At the head of a glass lifter, a bought slewing drive turns the pane in its own plane. This part ties the drive to the yoke behind it. Datum: the drive's axis.

- Drive, in front: 250 mm across, with six M12 threads on a 224 circle, the first 30° from the horizontal. The screws come from behind, and their heads are 18 across.
- Yoke, behind: two level plates, 20 thick and 140 wide, one above and one below. Their inner faces are 76 from the axis.
- A vacuum union sits in the middle. Its body is 48 across and reaches 38 back from the front face. Its 6 mm flange takes two M6 × 20 screws, 34 to the left and right.
- Load: an 800 kg pane, 357 ahead of the front face, at any rotation.

150 a year, for building sites.

The pane bends this joint with 7.85 kN × 0.357 m = 2.8 kN m. Shared over six screws at a radius of 112 mm, the hardest-pulled one sees 2 × 2,800 / (6 × 0.112) = 8.3 kN, well within an M12.

A round plate of S355, 20 mm thick, carries that to the yoke. The top and bottom screws are only 16 mm beyond the yoke's outer faces, so the plate bends over a short lever. The same thickness gives the union's screws their full 14 mm of thread.

The screw heads decide whether it can be assembled. Those at top and bottom clear the yoke by 7 mm, which the weld there must respect; the other four stand 11 mm inside its plates.

I make it 260 mm across, 5 mm past the drive all round, which leaves 11 mm of metal outside the holes. The centre hole is 50 mm for the union. The centre hole and the six screw holes are laser cut. The two M6 are drilled 5 mm and tapped, since a laser can't cut so small a hole cleanly through 20 mm; the model shows them at the thread's full 6 mm, so they stay out of the cutting file.

The model, in FreeCAD:

```python
"""Slew mount."""

import math
import FreeCAD as App
import Part
from FreeCAD import Vector

sin, cos = (lambda a, f=f: f(math.radians(a)) for f in (math.sin, math.cos))
THICK_PLATE = 20
CLEAR = {3: 3.4, 4: 4.5, 5: 5.5, 6: 6.6, 8: 9, 10: 11, 12: 13.5, 16: 17.5, 20: 22}
MOUNT_HALF = 130
UNION_D = 24
SLEW_BOLTS = [(112 * cos(a), 112 * sin(a)) for a in range(30, 390, 60)]
UNION_SCREWS = [(-34, 0), (34, 0)]


def holes(d, *points):
    return [Part.makeCylinder(d / 2, THICK_PLATE + 2, Vector(x, y, -1)) for x, y in points]


mount = Part.makeCylinder(MOUNT_HALF, THICK_PLATE)
mount = mount.cut(
    holes(CLEAR[12], *SLEW_BOLTS)
    + holes(2 * UNION_D + 2, (0, 0))
    + holes(6, *UNION_SCREWS)
)

result = mount
Part.show(result)
```
